A square bar turns in two plastic bushes, each in a fixed steel sleeve. Something must keep each bush from sliding out, at both ends.
- Datum: the bar's axis and the bush's end face.
- Bar: 50 mm square tube, at most 50.5 across, corner radius 4.8 or more. It is pushed through lengthwise after the bushes are in.
- Bush: 76.7 outside, 66.6 long. Each end has four M4 threads, 10 deep, 32 from the axis, opposite the middles of the bar's sides.
- Sleeve: 66 long, bore 77, outside 88.9, edges chamfered 0.8.
- Side thrust from the sleeve: up to 290 N, while turning through 90 degrees.
- 1,200 a year.

A washer with a square hole does this, so it is laser-cut from 4 mm S235 and its screw holes are countersunk in a jig. At 88 mm across it covers the sleeve's end face but stays inside its outline. 290 N on that ring of about 1,130 mm2 is 0.3 MPa. The bush is 0.6 mm longer than the sleeve, so two of these never clamp it.

The hole is 50.8 square, which lets the largest tube through with 0.15 mm a side. Its 2 mm corners are sharper than the tube's, so the corners never bind.

The screws sit opposite the bar's flats, where the bush has most material. Each 9 mm countersink keeps 2 mm from the square hole. M4 heads lie flush in the 4 mm sheet.

CAD program (FreeCAD, mm):

```python
"""Flange."""

import FreeCAD as App
import Part
from FreeCAD import Vector

CLEAR_M4 = 4.5
SUNK_HOLE, SUNK_HEAD = CLEAR_M4, 9  # for ISO 10642 M4
BAR_CUT = 50.8
FLANGE_D, FLANGE_T, FLANGE_SCREW_R, FLANGE_HOLE_R = 88, 4, 32, 2

flange = Part.makeCylinder(FLANGE_D / 2, FLANGE_T)

bar = Part.makeBox(BAR_CUT, BAR_CUT, FLANGE_T, Vector(-BAR_CUT / 2, -BAR_CUT / 2, 0))
corners = [e for e in bar.Edges if e.BoundBox.ZLength > FLANGE_T / 2]
flange = flange.cut(bar.makeFillet(FLANGE_HOLE_R, corners))

sink_depth = (SUNK_HEAD - SUNK_HOLE) / 2  # 90 degree countersink
for x, y in ((1, 0), (0, 1), (-1, 0), (0, -1)):
    pos = Vector(x * FLANGE_SCREW_R, y * FLANGE_SCREW_R, 0)
    hole = Part.makeCylinder(SUNK_HOLE / 2, FLANGE_T, pos)
    sink = Part.makeCone(
        SUNK_HOLE / 2, SUNK_HEAD / 2, sink_depth, pos + Vector(0, 0, FLANGE_T - sink_depth)
    )
    flange = flange.cut(hole).cut(sink)

result = flange.removeSplitter()
Part.show(result)
```
